At each end of a ball screw nut, balls must leave the screw's groove and turn into a return hole. This part guides them out, and back in when the screw reverses. Measure from the screw axis and the floor of the part's pocket.
- Balls: 3.175 mm, at about 1.3 m/s. They leave at (12.75, 0) along +y and go down the hole at (12.75, 12.75).
- Screw: 25 mm crest, 22.3 mm root, 5 mm lead, right hand.
- Pocket: 8 mm deep, with 2.5 mm corner radii centred at (6.3, 2.5), (15, 2.5) and (12.75, 13.5). A well of 2.4 mm radius at the last corner goes 3.8 mm deeper.
- The steel floor already holds the lower half of a 3.4 mm channel, bent at 3.8 mm radius and eased to 3.7 mm at its joints.
- A wiper recess, 32.5 mm across, starts 6.4 mm above the floor.
- The nut's bore is 26 mm and widens to 29.4 mm at that recess.
- The wiper's holder is screwed to the nut's end face, level with the pocket's top, and keeps the part in.
- Greased, -10 to 70 °C. Quantity: 10,000 a year.

The steel has the lower half of the channel, so I mould only the upper half. It then stays open along the pull and needs no side core. Glass-filled PA6 suits a small, stiff guide in grease.

The plan follows the pocket with 0.03 mm of play a side. The pocket narrows towards the axis and keeps the part off the screw. An elbow in the well forms the outside of the bend. Both mouths open to 3.7 mm to match the steel, so balls meet no step in either direction.

A tongue follows the screw's groove with 0.22 mm clearance and guides the balls out. Its tip is only about 0.3 mm thick, which is the part to watch in testing. The top is cut away for the wiper, and a 2.4 mm core thins the lump above the elbow. A flat set 0.3 mm back from the pocket's wall takes the gate scar.

CAD program (CadQuery, mm):

```python
"""End deflector. The outer half of the channel, with a tongue that reaches into the screw's groove and lifts the balls out."""

import math

import cadquery as cq

SCREW_D, LEAD = 25, 5
BALL_D, PITCH_D = 3.175, 25.5
TURNS = 4.75
BALL_PLAY = 0.01
SCREW_CLEAR = 0.22  # between the screw's profile and the deflectors and wipers
BODY_L = 40
BORE_D, MOUTH_D = 26, 29.4  # the nut's bore, and its mouth at the wiper recess
RECESS_D = 32.5
RECESS_H = 1.6
END_Z = BODY_L / 2
RECESS_Z = END_Z - RECESS_H
CHANNEL_D = 3.4
BEND_R = 3.8
EASE_R = 1.85
POCKET_R, WELL_R, DEFLECTOR_PLAY = 2.5, 2.4, 0.03
POCKET = [(6.3, POCKET_R), (15, POCKET_R), (PITCH_D / 2, 13.5)]  # centres of its corners; the last is sunk as a well
TONGUE_START, ROOF_Z, CORING_D, GATE_X = 3.8, 3.2, 2.4, 17.2
PICK_UP_Z = 12
HELIX_Z = TURNS * LEAD / 2 - PICK_UP_Z  # the helix ends a little low, as the screw's groove goes on rising beside the level channel
RETURN_AT = (PITCH_D / 2, PITCH_D / 2)
WALL = 2
DRAFT = 1


def one_turn(section):
    """A section, drawn as (radius, z), swept through one lead from the pick-up."""
    path = cq.Wire.makeHelix(LEAD, LEAD, PITCH_D / 2)
    return section.sweep(path, isFrenet=True).translate((0, 0, HELIX_Z))


def screw_rib(clear):
    """One turn of a rib that lies in the screw's groove, clear of it by so much."""
    r = BALL_D / 2 + BALL_PLAY - clear
    x = BORE_D / 2 - 0.1
    z = math.sqrt(r**2 - (x - PITCH_D / 2) ** 2)
    section = (
        cq.Workplane("XZ")
        .moveTo(x, z)
        .threePointArc((PITCH_D / 2 - r, 0), (x, -z))
        .close()
    )
    return one_turn(section)


def return_path():
    """The balls' centre line, from the pick-up to the middle of the return hole."""
    x, y = RETURN_AT
    return (
        cq.Workplane("YZ", origin=(x, 0, 0))
        .moveTo(0, 0)
        .lineTo(y - BEND_R, 0)
        .tangentArcPoint((y, -BEND_R), relative=False)
        .lineTo(y, -PICK_UP_Z)
        .wire()
    )


def pocket_plan(play=0):
    """A keystone: its walls keep the deflector from falling onto the screw."""
    return cq.Workplane("XY").polyline(POCKET).close().offset2D(POCKET_R - play)


tongue = (
    pocket_plan(DEFLECTOR_PLAY)
    .extrude(LEAD / 2, both=True)
    .intersect(
        cq.Workplane("XY")
        .moveTo(0, TONGUE_START)
        .rect((PITCH_D - CHANNEL_D) / 2 - DEFLECTOR_PLAY, PITCH_D, centered=False)
        .extrude(LEAD, both=True)
    )
    .intersect(screw_rib(SCREW_CLEAR))
)

# a flat keeps the gate's scar off the pocket's wall
gate_flat = cq.Workplane("XY").rect(2 * GATE_X, 2 * GATE_X).extrude(END_Z - PICK_UP_Z, taper=DRAFT / 2)
deflector = pocket_plan(DEFLECTOR_PLAY).extrude(END_Z - PICK_UP_Z, taper=DRAFT / 2).intersect(gate_flat)

for at, d, z in (((0, 0), SCREW_D + 2 * SCREW_CLEAR, 0), ((0, 0), MOUTH_D, ROOF_Z),
                 ((0, 0), RECESS_D, RECESS_Z - PICK_UP_Z), (POCKET[-1], CORING_D, WALL)):
    deflector = deflector.cut(
        cq.Workplane("XY", origin=(*at, z)).circle(d / 2).extrude(END_Z, taper=-DRAFT)
    )

# the elbow stands in the well
elbow = (
    cq.Workplane("XY", origin=(*POCKET[-1], 0))
    .circle(WELL_R - DEFLECTOR_PLAY)
    .extrude(DEFLECTOR_PLAY - BEND_R, taper=DRAFT / 2)
    .intersect(
        cq.Workplane("XY", origin=(*RETURN_AT, 0))
        .rect(4 * WELL_R, 4 * WELL_R, centered=(True, False))
        .extrude(DEFLECTOR_PLAY - BEND_R, taper=DRAFT / 2)
    )
)
deflector = deflector.union(elbow).union(tongue)

channel = cq.Workplane("XZ", origin=(PITCH_D / 2, 0, 0)).circle(CHANNEL_D / 2).sweep(return_path())
# both mouths are flush with the steel
pick_up_ease = cq.Workplane(
    obj=cq.Solid.makeCone(
        EASE_R, BALL_D / 2, TONGUE_START, cq.Vector(PITCH_D / 2, 0, HELIX_Z), cq.Vector(0, 1, 0)
    )
)
return_ease = cq.Workplane("XY", origin=(*RETURN_AT, -BEND_R)).sphere(EASE_R)

result = deflector.cut(channel).cut(pick_up_ease).cut(return_ease)
```
